A threaded ring drives the three jaws of a drill chuck. It must enter its groove from the side, so it comes as two halves. Sizes are in mm, with z rearward from the chuck's nose face.

- Groove: 23 floor, from a 29.9 neck at z = 24.8 to a 36.4 thrust face at z = 33.5.
- Jaw teeth: single-start, 2 pitch along the axis, 1.6 high on the long flank, with 7° flanks facing rearward and 45° flanks forward. Their roots lie on a cone of 11.88 radius at z = 24.85, growing by 0.268 per mm.
- A gear ring slides on from the front and holds the halves together: 30.8 bore to a shoulder at z = 26.8, then 35.90. At the shoulder the bore's edge is relieved 0.3 deep, widening from 31.2 to 31.8, and the 35.90 narrows to 35.2 from z = 28.4 forward.
- Two opposite lugs on that ring, 3.88 and 2.88 wide, start 15.96 from the axis and reach z = 27.9.
- Load: 15 N m from the gear ring and 5.5 kN rearward on the thrust face.
- Greased, some chips.
- 60,000 halves a year.

Two halves made separately would have to match in thread and diameter. Here one 42CrMo4 ring is turned, threaded, hardened and ground, then cracked through two notches, so the broken faces locate each other.

The ring is 8.6 mm long and has 0.1 mm of end play in the groove. Its 35.94 mm rim is 0.04 mm tight in the gear ring, with a 1.8 mm lead-in to start the press. The 30.6 mm collar in front clears the smaller bore.

The notches are 4 and 3 mm wide. They start the cracks, take the lugs, and allow only one way round. Their floor, 15.9 mm from the axis, stays outside the thread.

Thread crests clear the jaws' roots by 0.3 mm. The thread is 1.18 mm deep and leaves at least 1.5 mm of wall behind it. Its 7° load flank keeps the spreading force to 5.5 × tan 7° = 0.7 kN. Countersinks blunt both thread ends.

The part in CadQuery (millimetres):

```python
"""Nut half A."""

from math import cos, radians, tan
import cadquery as cq

EDGE = 0.3  # broken edges
NECK_END = 24.8
FLANGE_FRONT = 33.5
GRIP_SHUT, GRIP_OPEN = 1.4, 13.3
JAW_ANGLE, JAW_BORE = 15, 7.9
JAW_D = JAW_BORE - 0.04
JAW_OFFSET = 3.15  # from the chuck's axis to a jaw's, at the face of the nose
SLOPE, COS = tan(radians(JAW_ANGLE)), cos(radians(JAW_ANGLE))
SPREAD = (GRIP_OPEN - GRIP_SHUT) / 2
STROKE = SPREAD / SLOPE
NUT_D = 35.94
NUT_COLLAR_D = 30.6
NUT_FRONT, NUT_BACK = NECK_END + 0.05, FLANGE_FRONT - 0.05
SHOULDER = 26.8  # the gear ring stops here
NUT_LEAD_IN = 1.8, 0.45  # long and deep
NUT_COUNTERSINK, NUT_FILLET = 0.6, 0.5  # the countersinks blunt both ends of the thread
NOTCH_WIDTHS = {90: 4, 270: 3}  # by angle; unequal, so that the halves go into the ring only as a pair
NOTCH_FLOOR, NOTCH_END, NOTCH_ROUND = 15.9, SHOULDER + 1.5, 1.25
PITCH = 2
LOAD_FLANK = tan(radians(7))
JAW_ROOT = 2  # under the jaw's plain back; the crests lie under it too, so that they don't rub in the nose
NUT_CREST, NUT_ROOT = 0.3, 1.48  # over the jaws' roots; this leaves 0.17 of end play
JAW_STEP = NUT_FRONT - STROKE  # the plain back ends here, and stops the open jaw against the nut
FIRST_GROOVE = JAW_STEP + 0.3  # where jaw A's groove crosses its middle plane
NUT_GROOVE = FIRST_GROOVE - 0.1  # where the nut's groove would


def jaw_back(z):
    """Radius of the cone on which the jaws' backs slide."""
    return JAW_OFFSET + JAW_D / 2 / COS + SLOPE * z


def jaw_root(z):
    return jaw_back(z) - JAW_ROOT


def nut_bore(z):
    return jaw_root(z) + NUT_CREST


def nut_root(z):
    return jaw_root(z) + NUT_ROOT


def turns(first, start, end):
    """The places, a pitch apart from first, that lie between start and end."""
    return [z for z in (first + PITCH * k for k in range(int(end / PITCH) + 1)) if start < z < end]


def nut_outline():
    """Radius and z of the nut's bore, from the thrust face to the front."""
    back, front = NUT_BACK - NUT_COUNTERSINK, NUT_FRONT + NUT_COUNTERSINK
    return [(nut_root(NUT_BACK), NUT_BACK), (nut_bore(back), back), (nut_bore(front), front), (nut_root(NUT_FRONT), NUT_FRONT)]


def nut_groove(z, arc=200):
    """An arc of the nut's groove about +x, where its root lies at z."""
    rise, depth = PITCH * arc / 360, NUT_ROOT + EDGE
    root, z = nut_root(z - rise / 2), z - rise / 2
    turn = cq.Wire.makeHelix(PITCH / COS, rise, root, center=cq.Vector(0, 0, z), angle=JAW_ANGLE)
    return (
        cq.Workplane("XZ")
        .polyline([(root, z), (root - depth, z + depth * LOAD_FLANK), (root - depth, z - depth)])
        .close()
        .sweep(turn, isFrenet=True)
        .rotate((0, 0, 0), (0, 0, 1), -arc / 2)
    )


collar, rim = NUT_COLLAR_D / 2, NUT_D / 2
thrust, bore_back, bore_front, front = nut_outline()
nut = (
    cq.Workplane("XZ")
    .moveTo(*thrust)
    .lineTo(*bore_back)
    .lineTo(*bore_front)
    .lineTo(*front)
    .lineTo(collar - EDGE, NUT_FRONT)
    .lineTo(collar, NUT_FRONT + EDGE)
    .lineTo(collar, SHOULDER - NUT_FILLET)
    .tangentArcPoint((collar + NUT_FILLET, SHOULDER), relative=False)
    .lineTo(rim - NUT_LEAD_IN[1], SHOULDER)
    .lineTo(rim, SHOULDER + NUT_LEAD_IN[0])
    .lineTo(rim, NUT_BACK - EDGE)
    .lineTo(rim - EDGE, NUT_BACK)
    .close()
    .revolve(360, (0, 0, 0), (0, 1, 0))
)
for z in turns(NUT_GROOVE, NUT_FRONT - PITCH / 4, NUT_BACK + PITCH / 4):
    nut = nut.cut(nut_groove(z))
for angle, width in NOTCH_WIDTHS.items():
    notch = (
        cq.Workplane("XY")
        .center(NOTCH_FLOOR + rim / 2, 0)
        .rect(rim, width)
        .extrude(NOTCH_END)
        .edges("|Z")
        .fillet(NOTCH_ROUND)
        .rotate((0, 0, 0), (0, 0, 1), angle)
    )
    nut = nut.cut(notch)

half = cq.Workplane("XY").box(NUT_D, 2 * NUT_D, 3 * NUT_BACK, centered=(False, True, True))
result = nut.intersect(half)
```
